Shoots and fingers must be kept out of the catch mechanism in a tying tool's head, and this is the far half of its cover. From the arm's middle plane and its upper cover hole (mm), the arm is 15 wide, its front face is 21 ahead, the front end of its sloping back is 9.8 behind and 11.6 above, and a second hole lies 7.5 behind and 20.6 below; both holes are 5 across. The near half meets this one at the arm's far face, and its bosses, with 1.8 pilot holes, end 0.8 to the near side of the middle plane. The jaw, more than 44 below the upper hole, stays free, nothing may stand more than 15 from the middle plane, and 60,000 a year face sun, sap and knocks.

Only knocks load it, so a light moulded shell will do. PP stands up to sap and oil, but plain PP turns brittle in the sun and would then crack when knocked, so the cover needs a UV-stabilised grade. A two-plate mould parted at the seam makes it without slides, given 1 degree of draft on the sides.

The wall is 1.6 mm thick and the outside lies 11.1 mm from the middle plane. Two bosses, 4.6 mm across, pass through the arm's 5 mm holes and meet those of the near half, so the screws clamp plastic on plastic and the arm's holes locate the cover. The 2.2 mm tapping screws enter from this side, and their heads sink into recesses 1.9 mm deep, where shoots can't snag them.

Two ribs stand 0.15 mm off the arm and back the wall when it is pressed. The shell is open below for the jaw and at the rear where the arm leaves it.

CAD program (CadQuery, mm):

```python
"""Cover back.

x runs to the rear, y to the far side and z up. The arm's middle plane is at y = 0,
and its upper cover hole is at x = -146, z = 69.
"""

from math import cos, radians, sin, tan
import cadquery as cq

ARM_W = 15
BACK_END = (-51.6, 31.2)
BACK_SLOPE = 30.3
HOOD_T, HOOD_W, HOOD_Z, HOOD_FRONT, HOOD_REAR, HOOD_R = 1.6, 22.2, 25, -173, -132.6, 12.5
HOOD_LEAN, HOOD_RISE = 17, 3  # of its sides and of its lower edge
HOOD_SEAM, HOOD_GAP = ARM_W / 2, 0.15  # its two halves meet at the arm's far face
HOOD_RIBS, RIB_L = [(-153, 33), (-146, 59)], 20
HOOD_SCREWS, HOOD_SEAT = [(-146, 69), (-138.5, 48.4)], 9.2  # ST2.2 from the far side
BOSS_D = 4.6
BOSS_Y = -0.8
HOOD_MOUTH = [(-135.9, 83), (-129.2, 47.2), (-120, 44)]
DRAFT = 1


def turned(points, angle, origin=(0, 0)):
    """The points turned anticlockwise and moved to the origin."""
    c, s = cos(radians(angle)), sin(radians(angle))
    return [(origin[0] + x * c - z * s, origin[1] + x * s + z * c) for x, z in points]


def side(y):
    """The workplane at y; it extrudes toward the near side."""
    return cq.Workplane("XZ", origin=(0, y, 0))


def back(along, depth):
    """A point by its distance along the arm's back and below it."""
    return turned([(-along, -depth)], -BACK_SLOPE, BACK_END)[0]


def hood_body(inset):
    """The outside of the head cover's far half, or with an inset the room in it."""
    lean, slope = tan(radians(HOOD_LEAN)), tan(radians(BACK_SLOPE))
    front = HOOD_FRONT + inset / cos(radians(HOOD_LEAN))
    rear = HOOD_REAR - inset / cos(radians(HOOD_LEAN))
    top_x, top_z = back(0, inset - HOOD_T - 0.4)

    def below(x):
        return x - 5 * lean, HOOD_Z - 5

    def top(x):
        rise = (top_z - HOOD_Z + slope * (top_x - x)) / (1 + slope * lean)
        return x + rise * lean, HOOD_Z + rise

    corners = [below(front), top(front), top(rear), below(rear)]
    profile = cq.Sketch().polygon(corners + corners[:1])
    for corner, radius in ((corners[1], HOOD_R - inset), (corners[2], 3)):
        nearest = cq.selectors.NearestToPointSelector((*corner, 0))
        profile = profile.reset().vertices(nearest).fillet(radius)
    return (
        side(HOOD_SEAM)
        .placeSketch(profile.reset())
        .extrude(HOOD_SEAM - (HOOD_W / 2 - inset), taper=DRAFT)
        .faces(">Y")
        .edges()
        .fillet(2.2 - inset)
    )


def hood_shell():
    wall = HOOD_W / 2 - HOOD_T
    shell = hood_body(0).cut(hood_body(HOOD_T))

    # the head stands out below, and the arm behind
    for opening in (
        turned([(-5, 0), (60, 0), (60, -15), (-5, -15)], HOOD_RISE, (HOOD_FRONT, HOOD_Z)),
        HOOD_MOUTH + [(-100, 44), (-100, 83)],
    ):
        shell = shell.cut(
            side(HOOD_SEAM + HOOD_W)
            .polyline(opening)
            .close()
            .offset2D(HOOD_W * tan(radians(DRAFT / 2)), "intersection")
            .extrude(HOOD_W, taper=DRAFT / 2)
        )

    # ribs that bear on the arm
    rib_h = wall - ARM_W / 2 - HOOD_GAP
    spread = 2 * rib_h * tan(radians(DRAFT))
    shell = shell.union(
        side(wall)
        .pushPoints(HOOD_RIBS)
        .rect(RIB_L + spread, 0.9 + spread)
        .extrude(rib_h, taper=DRAFT)
    )

    for x, z in HOOD_SCREWS:
        boss = cq.Solid.makeCone(
            BOSS_D / 2, BOSS_D / 2 + 0.1, wall - BOSS_Y, cq.Vector(x, BOSS_Y, z), cq.Vector(0, 1, 0)
        )
        shell = shell.union(cq.Workplane(obj=boss))
    return shell


# the screws' seats
hood = hood_shell().union(
    side(HOOD_W / 2 - HOOD_T)
    .pushPoints(HOOD_SCREWS)
    .circle(3.8)
    .extrude(HOOD_W / 2 - HOOD_T - ARM_W / 2 - HOOD_GAP, taper=DRAFT)
)
for way, radius, depth in ((1, 2.3, 2), (-1, 1.2, HOOD_SEAT - BOSS_Y)):
    for x, z in HOOD_SCREWS:
        hole = cq.Solid.makeCone(
            radius, radius + 0.1, depth, cq.Vector(x, HOOD_SEAT, z), cq.Vector(0, way, 0)
        )
        hood = hood.cut(cq.Workplane(obj=hole))

result = hood
```
